A tracked flipper's tip wheel turns on two 6004 bearings, 20 mm bore and 12 mm wide, and hangs from one side of a 9.53 mm arm by this fixed axle. Seen from the arm's inner face, the bearings' outer sides lie 23 and 84 mm inboard, with a spacer between them, the wheel's middle is at 54 mm, and the screws on its side come within 13 mm of the arm. The axle must slide 28 mm in a 16.3 mm slot in the arm and then be clamped, through a 22.1 mm stack of bracket and block outside with a 10.5 mm eye. Track pull and lift add up to 1.83 kN across the axle; the vehicle works on dry, gritty floors, and 240 axles are needed a year.

The wheel overhangs, so the clamped joint at the arm matters more than the shaft itself. The load's moment there is 1.83 kN × 54 mm = 99 N m. A flange of 44 mm spreads it on both sides of the slot. Tilting about its edge would take 99 / 0.0215 = 4.6 kN from the clamping bolt, little for an M10, so the outer end has an M10 thread 21 mm deep.

The 16 mm pin slides in the slot. It is 9 mm long, shorter than the arm is thick, so the bolt clamps the arm and not the pin's end.

Inboard, a 27 mm shoulder stops the outer bearing's inner ring. The 20 mm journal sees 1.83 kN × 31 mm = 57 N m at that shoulder, or 72 MPa, which C45 carries easily. It ends 0.8 mm inside the last bearing, so a washer on an M8 screw clamps the rings. The axle is turned from bar and zinc plated.

The part in build123d (millimetres):

```python
"""Tip axle. Z runs outward from its inboard end; the arm's inner face lies at z = 83.2."""

from build123d import *

PITCH = {3: 0.5, 4: 0.7, 5: 0.8, 6: 1, 8: 1.25, 10: 1.5}
TAP_DRILL = {3: 2.5, 4: 3.3, 5: 4.2, 6: 5, 8: 6.8, 10: 8.5}
FLIPPER_Y = 356
SHAFT_Y1 = 408.3
BUSH_FLANGE = (35, 1.5)
END_PLAY = 0.2
ARM_Y = SHAFT_Y1 + BUSH_FLANGE[1] + END_PLAY
SMALL_BORE = 20
SMALL_RING = 27
TIP_W = 70
TIP_SEAT = (5, 66)
TIP_Y = FLIPPER_Y - TIP_W / 2
TIP_AXLE_Y, TIP_PIN, TIP_FLANGE = TIP_Y + TIP_SEAT[0] + 0.8, 16, 44  # the flange bears on the arm on both sides of the slot, and takes the overhung wheel's moment
TIP_AXLE_L = ARM_Y + 9 - TIP_AXLE_Y
TIP_SHOULDER, TIP_COLLAR = TIP_Y + TIP_SEAT[1] - TIP_AXLE_Y, ARM_Y - TIP_AXLE_Y
TIP_AXLE_OUTSIDE = [(SMALL_BORE, 0, 0.6), (SMALL_BORE, TIP_SHOULDER), (SMALL_RING, TIP_SHOULDER, 0.3), (SMALL_RING, TIP_COLLAR - 8), (TIP_FLANGE, TIP_COLLAR - 8, 0.5), (TIP_FLANGE, TIP_COLLAR, 0.5), (TIP_PIN, TIP_COLLAR), (TIP_PIN, TIP_AXLE_L, 0.5)]
TIP_AXLE_THREADS = [(8, 17), (10, 21)]  # inner and outer end: size and depth
UNDER = (Align.CENTER, Align.CENTER, Align.MAX)
FLIP = Rot(180, 0, 0)


def contour(corners, inside=False):
    """A turned outline as (radius, z), from corners (diameter, z, chamfer) that run from one end face to the other."""
    way = 1 if inside else -1
    points = [Vector(c[0] / 2, c[1]) for c in corners]
    points = [points[0] + Vector(way, 0), *points, points[-1] + Vector(way, 0)]
    line = []
    for corner, before, here, after in zip(corners, points, points[1:], points[2:]):
        line += [here + (other - here).normalized() * corner[2] for other in (before, after)] if len(corner) > 2 else [here]
    return [(p.X, p.Y) for p in line]


def half_section(outside, bore=None):
    """The sketch that a turned piece is revolved from."""
    inner = contour(bore, True) if bore else [(0, outside[0][1]), (0, outside[-1][1])]
    with BuildSketch(Plane.XZ) as section:
        Polygon(*contour(outside), *inner[::-1], align=None)
    return section.sketch


def tapped(size, depth):
    """A blind tapped hole below z = 0: the thread, and three pitches more of its core hole."""
    with BuildPart(mode=Mode.PRIVATE) as hole:
        Cylinder(size / 2, depth, align=UNDER)
        Cylinder(TAP_DRILL[size] / 2, depth + 3 * PITCH[size], align=UNDER)
    return hole.part


with BuildPart() as axle:
    revolve(half_section(TIP_AXLE_OUTSIDE), Axis.Z)
    for end, thread in zip((FLIP, Pos(0, 0, TIP_AXLE_L)), TIP_AXLE_THREADS):
        with Locations(end):
            add(tapped(*thread), mode=Mode.SUBTRACT)

result = axle.part
```
